Under the crucible of a furnace that runs at 1450 °C, and at 1550 °C for half an hour, and is built for up to 1700 °C, a pair of supports holds a flat ceramic hearth 20 mm above a fibre floor, in air. Each support stands in a round-ended pocket 122 x 22 mm, 5 mm deep in the floor, and enters a pocket of the same outline, 2 mm deep, in the hearth; the pockets run along x at y = ±30, between three rod heaters at y = -60, 0 and 60 that are 6 mm thick, glow over 220 mm of their length 11 mm above the floor while new, and should heat the whole space under the hearth. At heat they soften, and sag by 10 to 19 mm into trenches in the floor, 20 mm wide and 20 mm deep. The pair carries about 90 N, and 40 supports are needed a year.

Two solid walls would box in the middle heater over 120 of its 220 glowing millimetres. Each pier therefore has a notch 70 mm wide and 17 mm deep in its top. Once the pier is in place, the notch is open from 5 to 20 mm above the floor, and a new, straight rod lies at 8 to 14 mm, so it shines straight through. Once it has sagged by 19 mm, its top lies 5 mm below the floor's face, and it shines through only aslant: light that rises 11 mm in 20 clears the trench's edge, enters the notch at 6 mm and leaves it at 17 mm, toward the hearth's underside.

The part is alumina of at least 99.7 % purity, which carries so light a load at 1700 °C in air, pressed and fired. Because the notch is open at the top, the press can form it along its stroke; a closed window could not be pressed that way.

The height is 5 + 20 + 2 = 27 mm. The plan of 120 x 20 mm leaves 1 mm of play round each pocket and 17 mm to the nearest rods. The load passes through the two end posts, 25 mm long each: 45 / (2 x 397) = 0.06 MPa. The notch has 4 mm radii in its lower corners.

CAD program (OpenSCAD, mm):

```openscad
// Pier. The middle rod heater shines through its window.
// The origin is the middle of its foot, 5 mm below the floor's face.

$fn = 96;

PIER_L = 120;
PIER_W = 20;
PIER_H = 27;
PIER_WINDOW = [70, 17];
WINDOW_R = 4;
CHAMFER = 1;
eps = 0.01;

// An upright slot with chamfered top and bottom edges.
module body() {
    hull()
        for (side = [-1, 1])
            translate([side * (PIER_L - PIER_W) / 2, 0, 0]) {
                cylinder(h = PIER_H, r = PIER_W / 2 - CHAMFER);
                translate([0, 0, CHAMFER])
                    cylinder(h = PIER_H - 2 * CHAMFER, r = PIER_W / 2);
            }
}

// The window is open at the top and has rounded lower corners.
module window() {
    wide = PIER_WINDOW[0];
    deep = PIER_WINDOW[1];
    rotate([90, 0, 0])
        linear_extrude(height = 2 * PIER_W, center = true)
            hull() {
                for (side = [-1, 1])
                    translate([side * (wide / 2 - WINDOW_R), PIER_H - deep + WINDOW_R])
                        circle(r = WINDOW_R);
                translate([-wide / 2, PIER_H - eps])
                    square([wide, 2 * eps]);
            }
}

difference() {
    body();
    window();
}
```
